The rear hood of a floor vehicle is a bent wall of 1.5 mm steel, open at the top, and needs a flat deck that closes it and ties it to the chassis. Seen from above, the wall is 1,150 mm wide; it runs straight for 820 mm at 645 mm from the vehicle's centre, turns by 15° at each side and ends in corners of 85 mm radius. Side covers with top flanges 15 mm wide begin 535 mm from the centre, a top plate directly below has M4 nuts at 560 mm (0 and ±350 mm across), and a lifting table moves up and down inside 405 mm. The joint to the wall should not show; 20 a year.

An invisible joint means welding and grinding flush, so the deck takes the wall's own material and gauge: DC01, 1.5 mm, laser-cut flat. Thicker sheet would need more heat at the seam and draw the wall.

The outer edge follows the wall's outline exactly and lies on its top edge, where a TIG bead can be dressed away. Inward it is 135 deep, to 510 from the centre. That covers the row of nuts with 50 to spare and stays over 100 away from the moving table.

Where the deck runs in between the side covers it is cut back by 15.6 a side, the flange's width plus a 0.6 seam, so hood and covers come off independently. Three 4.5 holes take M4 screws from above. They hold the long edge down on the top plate, which carries the deck when someone leans on it.

The part in CadQuery (millimetres):

```python
"""Rear rim."""

import math
import cadquery as cq

SHEET = 1.52
CLEAR = {3: 3.4, 4: 4.5, 5: 5.5, 6: 6.6, 8: 9, 10: 11, 12: 13.5}


def both_ends(points):
    return [*points, *((-x, -y) for x, y in points)]


def tan(angle):
    return math.tan(math.radians(angle))


HALF_W = 575
NOSE = 645
FLAT, FACET, CORNER_R = 410, 15, 85
CORNER_RUN = CORNER_R * tan((90 - FACET) / 2)
SIDE_END = NOSE - (HALF_W - FLAT) * tan(FACET) - CORNER_RUN
RIM_IN = 510
RIM_SIDE = 15
SEAM = 0.6
RIM_SCREWS = [(x, -560) for x in (-350, 0, 350)]


def plan():
    """The vehicle body's outline seen from above."""
    side = SIDE_END + CORNER_RUN
    half = [(-HALF_W, -side), (-FLAT, -NOSE), (FLAT, -NOSE), (HALF_W, -side)]
    points = both_ends(half)
    return cq.Sketch().polygon([*points, points[0]]).vertices("<X or >X").fillet(CORNER_R)


def make_rear_rim():
    notch = RIM_SIDE + SEAM
    return (
        cq.Workplane("XY")
        .placeSketch(plan())
        .extrude(SHEET)
        .pushPoints([(0, (NOSE - RIM_IN) / 2)])
        .rect(2 * HALF_W, NOSE + RIM_IN)
        .cutThruAll()
        .pushPoints([(s * (HALF_W - notch / 2), -SIDE_END / 2) for s in (-1, 1)])
        .rect(notch, SIDE_END)
        .cutThruAll()
        .pushPoints(RIM_SCREWS)
        .circle(CLEAR[4] / 2)
        .cutThruAll()
    )


result = make_rear_rim()
```
